This wheel drives a toy robot and also rocks its frame. Distances run outward from the module's side face.

- The axle stands out 6.2 mm. It is 6 mm round with one flat, 5 mm across, and has a groove 0.3 mm deep, 4.9 mm from its tip.
- The frame's link starts at 8.7 mm. It is 6.5 mm thick, with an 8.0 mm hole recessed 10.2 x 1.8 mm at both mouths. That hole must circle 3 mm off the axle, on the side of the flat.
- The axle runs 25.5 mm above the floor. The tyre is a stock O-ring, 43 x 3 mm.

A child clicks the wheel on and off by hand. Once on, it must hold link and axle together sideways. Fingers must not get through it. Worst torque is 0.16 N m, or 53 N at the link. We need 200,000 a year.

Everything has to fit in 8.7 mm, so the wheel is 7.4 mm wide with a 0.8 mm collar that spaces the link. Acetal suits it, since both joints are snaps and the crank peg turns in its hole.

The tyre groove stretches the O-ring to 45 mm inside, 5 % over, which grips it and gives the 25.5 mm radius. The web is a closed disc of 1.6 mm at the outer face, stiffened by four low ribs, so no finger is drawn in.

The hub's bore has a flat, so the crank can only sit on the right side. Two slots across the hub free a pair of 1.6 mm fingers, whose 0.25 mm beads click into the axle's groove.

The crank peg is 7.8 mm, hollow and split, with barbs that catch in the link's far recess. Its arms leave about 11 mm² at the foot, so 53 N shears them at 5 MPa. Their bending is to be tested.

The part in FreeCAD (millimetres):

```python
"""Wheel. A pulley for an O-ring tyre. Its crank peg snaps into the link and its hub onto the axle, so the axle ties the frame's sides together.
Its web is closed, so no finger is drawn past the link.
The axle lies along z. The wheel's inner face is at z = 0, 0.4 mm out from the module's side face, and +z points outward."""

import FreeCAD as App
import Part
from FreeCAD import Vector
from math import radians, sqrt, tan

THICK = 6.5  # beams and plates
RIB_DRAFT = 0.6
EDGE_R = 0.4
HOLE_D = 8
RECESS_DEEP = 1.8
LAND_END = THICK - RECESS_DEEP  # where a barb finds its hold
PEG_D, PEG_BORE, PEG_SPLIT = 7.8, 5.6, 2.8
PEG_TIP_D = 7.4
PEG_SHORT = 0.1
PEG_ROOT = 0.3
PEG_WINDOW, PEG_WINDOW_R, PEG_FOOT_R = (4.8, 5.8), 0.8, 1
BARB_RAMP, BARB_LAND = 40, 0.15  # the back of a barb is a ramp too, so that the kit comes apart again
PEG_BARBS = 0.3
TYRE_BORE = 45
TYRE_CORD = 3
WHEEL_R = TYRE_BORE / 2 + TYRE_CORD
WHEEL_WIDE, WHEEL_WEB = 7.4, 1.6
WHEEL_RIM_IN, WHEEL_LIP_D, WHEEL_RIM_WIDE, WHEEL_HUB_D, WHEEL_SPOKES = 42, 47.4, 6, 9.2, 4
WHEEL_SPOKE = 1.2
CRANK = 3
CRANK_COLLAR_D, CRANK_COLLAR = 11, 0.8
HUB_FINGER, HUB_SLOT = 1.6, 1.1  # two fingers in the hub snap into a groove round the axle's end
HUB_BEAD = 0.25
HUB_BEAD_AT = 1
AXLE_D = 6
AXLE_FLAT, AXLE_PRESS = 2, 0.04  # the kit's output: one flat, in line at both ends, so wheels and cranks push on only in phase
SEAM = 70  # degrees from x: the slots in the hub and the peg take the seams of the round faces away
X, Z = Vector(1, 0, 0), Vector(0, 0, 1)


def revolved(wire):
    """A solid of revolution about z from a closed outline in the xz plane."""
    return Part.Face(wire).revolve(Vector(), Z, 360).rotated(Vector(), Z, SEAM)


def turned(*profile):
    """A solid of revolution about z from (radius, z) points."""
    return revolved(Part.makePolygon([Vector(r, 0, z) for r, z in profile + profile[:1]]))


def taper_pin(d, z0, z1, angle=RIB_DRAFT):
    """A boss or core pin: d across at z0, and wider toward z1 by its draft."""
    return turned((0, z0), (d / 2, z0), (d / 2 + abs(z1 - z0) * tan(radians(angle)), z1), (0, z1))


def tapered(x0, x1, wide, z0, z1, angle):
    """A rectangle about the x axis drawn up from z0 to z1, with draft: it narrows on the way, or widens if the angle is negative."""
    inset = (z1 - z0) * tan(radians(angle))
    # A wedge tapers along y, so it is stood up
    wedge = Part.makeWedge(x0, z0, -wide / 2, -wide / 2 + inset, x0 + inset,
                           x1, z1, wide / 2, wide / 2 - inset, x1 - inset)
    return wedge.rotated(Vector(), X, 90)


def ridged(reach, z0, z1):
    """A block from z0 to z1 whose lower and upper faces have draft along y, both ways from y = 0."""
    drop = reach * tan(radians(RIB_DRAFT))
    outline = [(-reach, z0 + drop), (0, z0), (reach, z0 + drop), (reach, z1 - drop), (0, z1), (-reach, z1 - drop)]
    wire = Part.makePolygon([Vector(-reach, y, z) for y, z in outline + outline[:1]])
    return Part.Face(wire).extrude(X * (2 * reach))


def barb(reach, catch, crest, end, lead_in):
    """One arm's barb: the peg's own round moved out along +x and back, so that its whole edge enters the hole at once."""
    out = reach + (HOLE_D - PEG_D) / 2
    rounds = []
    for x, z in ((0, catch), (out, crest), (out, crest + BARB_LAND), (-lead_in, end)):
        # Each round starts at its -x side, which is cut off below
        rounds.append(Part.Wire(Part.makeCircle(PEG_D / 2, Vector(-x, 0, z)).rotated(Vector(), Z, 180)))
    arm_side = Part.makeBox(PEG_D, 2 * PEG_D, 2 * THICK, Vector(PEG_SPLIT / 4, -PEG_D, 0))
    return Part.makeLoft(rounds, True, True).common(arm_side)


def peg():
    """A split peg along +z. Its barbs point along x, and the pair of them catches in the far recess of the hole."""
    tip = THICK - PEG_SHORT
    # Length of the ramp on the barb's back
    ramp = (PEG_BARBS + (HOLE_D - PEG_D) / 2) / tan(radians(BARB_RAMP))

    # Shank with a rounded foot
    r, foot_r, foot_top = PEG_D / 2, PEG_D / 2 + PEG_FOOT_R, PEG_FOOT_R - PEG_ROOT
    middle = Vector(foot_r - PEG_FOOT_R * sqrt(0.5), 0, foot_top - PEG_FOOT_R * sqrt(0.5))
    arc = Part.Arc(Vector(foot_r, 0, -PEG_ROOT), middle, Vector(r, 0, foot_top)).toShape()
    rest = Part.makePolygon([
        Vector(r, 0, foot_top), Vector(r, 0, LAND_END), Vector(0, 0, LAND_END),
        Vector(0, 0, -PEG_ROOT), Vector(foot_r, 0, -PEG_ROOT)])
    body = revolved(Part.Wire([arc] + rest.Edges))

    arm = barb(PEG_BARBS, LAND_END, LAND_END + ramp, tip, (PEG_D - PEG_TIP_D) / 2)
    body = body.fuse(arm).fuse(arm.rotated(Vector(), Z, 180)).removeSplitter()

    # Window between the arms, and the split above it
    foot, top, high = PEG_WINDOW[0] / 2, PEG_WINDOW[1] / 2, LAND_END - EDGE_R
    outline = [(-foot, 0), (foot, 0), (top, high), (-top, high), (-foot, 0)]
    window = Part.Face(Part.makePolygon([Vector(x, -PEG_D, z) for x, z in outline]))
    window = window.extrude(Vector(0, 2 * PEG_D, 0))
    window = window.makeFillet(PEG_WINDOW_R, [e for e in window.Edges if e.BoundBox.YLength > PEG_D])
    split = Part.makeBox(PEG_SPLIT, 2 * PEG_D, tip, Vector(-PEG_SPLIT / 2, -PEG_D, high / 2))
    return body.cut(window.fuse(split)).removeSplitter()


def peg_bore(z0, z1, mouth=PEG_BORE):
    """The hollow of a peg, which widens from z0 to its mouth at z1."""
    return taper_pin(mouth - 2 * abs(z1 - z0) * tan(radians(RIB_DRAFT)), z0, z1)


def axle_seat(deep):
    """A hole with one flat that is pushed on the axle's end until it bottoms, with a lead-in at z = 0."""
    sections = []
    for z, more in ((0, EDGE_R), (EDGE_R, -AXLE_PRESS / 2), (deep, -AXLE_PRESS / 2)):
        r, flat = AXLE_D / 2 + more, AXLE_FLAT + more
        half = sqrt(r ** 2 - flat ** 2)
        a, b = Vector(flat, half, z), Vector(flat, -half, z)
        sections.append(Part.Wire([Part.Arc(a, Vector(-r, 0, z), b).toShape(), Part.LineSegment(b, a).toShape()]))
    return Part.makeLoft(sections, True, True)


def hub_beads():
    """The beads on the hub's two fingers, with a lead-in ahead and a ramp behind."""
    bore, crest = (AXLE_D - AXLE_PRESS) / 2, AXLE_D / 2 - HUB_BEAD
    back = HUB_BEAD_AT + (bore - crest) / tan(radians(BARB_RAMP))
    ring = turned((bore, EDGE_R), (crest, HUB_BEAD_AT - BARB_LAND), (crest, HUB_BEAD_AT), (bore, back), (bore + EDGE_R, back), (bore + EDGE_R, EDGE_R))
    wide = HUB_FINGER + HUB_SLOT
    return ring.common(Part.makeBox(wide, WHEEL_HUB_D, WHEEL_WIDE, Vector(-wide / 2, -WHEEL_HUB_D / 2, 0)))


TYRE_Z = WHEEL_WIDE - WHEEL_RIM_WIDE / 2
CRANK_PLANE = Vector(CRANK, 0, WHEEL_WIDE + CRANK_COLLAR)


def axle_disc(d, z0, z1):
    """A collar on the crank; its faces have draft along y."""
    return ridged(d, z0, z1).common(Part.makeCylinder(d / 2, z1 - z0 + 2, Vector(0, 0, z0 - 1)))


web, inside, lip = WHEEL_WIDE - WHEEL_WEB, WHEEL_WIDE - WHEEL_RIM_WIDE, WHEEL_LIP_D / 2
bounds = ridged(WHEEL_R, -1, WHEEL_WIDE)  # the outer face has draft along y
part = turned(
    (0, 0), (WHEEL_HUB_D / 2, 0), (WHEEL_HUB_D / 2 + 0.1, web), (WHEEL_RIM_IN / 2 - 0.1, web), (WHEEL_RIM_IN / 2, inside),
    (lip, inside), (lip, WHEEL_WIDE), (0, WHEEL_WIDE))
part = part.common(bounds)
part = part.cut(Part.makeTorus((TYRE_BORE + TYRE_CORD) / 2 + 0.1, TYRE_CORD / 2 + 0.1, Vector(0, 0, TYRE_Z)))

# Spokes, which grow toward their root at the web
spoke = tapered(WHEEL_HUB_D / 2 - 0.5, WHEEL_RIM_IN / 2 + 0.5, WHEEL_SPOKE, web - 2 * WHEEL_SPOKE, web, -RIB_DRAFT)
for k in range(WHEEL_SPOKES):
    part = part.fuse(spoke.rotated(Vector(), Z, (180 + 360 * k) / WHEEL_SPOKES))
part = part.removeSplitter()

# Crank
part = part.fuse(axle_disc(CRANK_COLLAR_D, -2 * CRANK_COLLAR, 0).translated(CRANK_PLANE)).removeSplitter()
part = part.fuse(peg().translated(CRANK_PLANE)).removeSplitter()
part = part.cut(peg_bore(-CRANK_COLLAR, THICK).translated(CRANK_PLANE))

# Hub
part = part.cut(axle_seat(web))
part = part.fuse(hub_beads()).removeSplitter()
for x in (-(HUB_FINGER + HUB_SLOT) / 2, (HUB_FINGER + HUB_SLOT) / 2):
    part = part.cut(tapered(x - HUB_SLOT / 2, x + HUB_SLOT / 2, WHEEL_HUB_D + 1, 0, web, RIB_DRAFT))

result = part.removeSplitter()
Part.show(result)
```
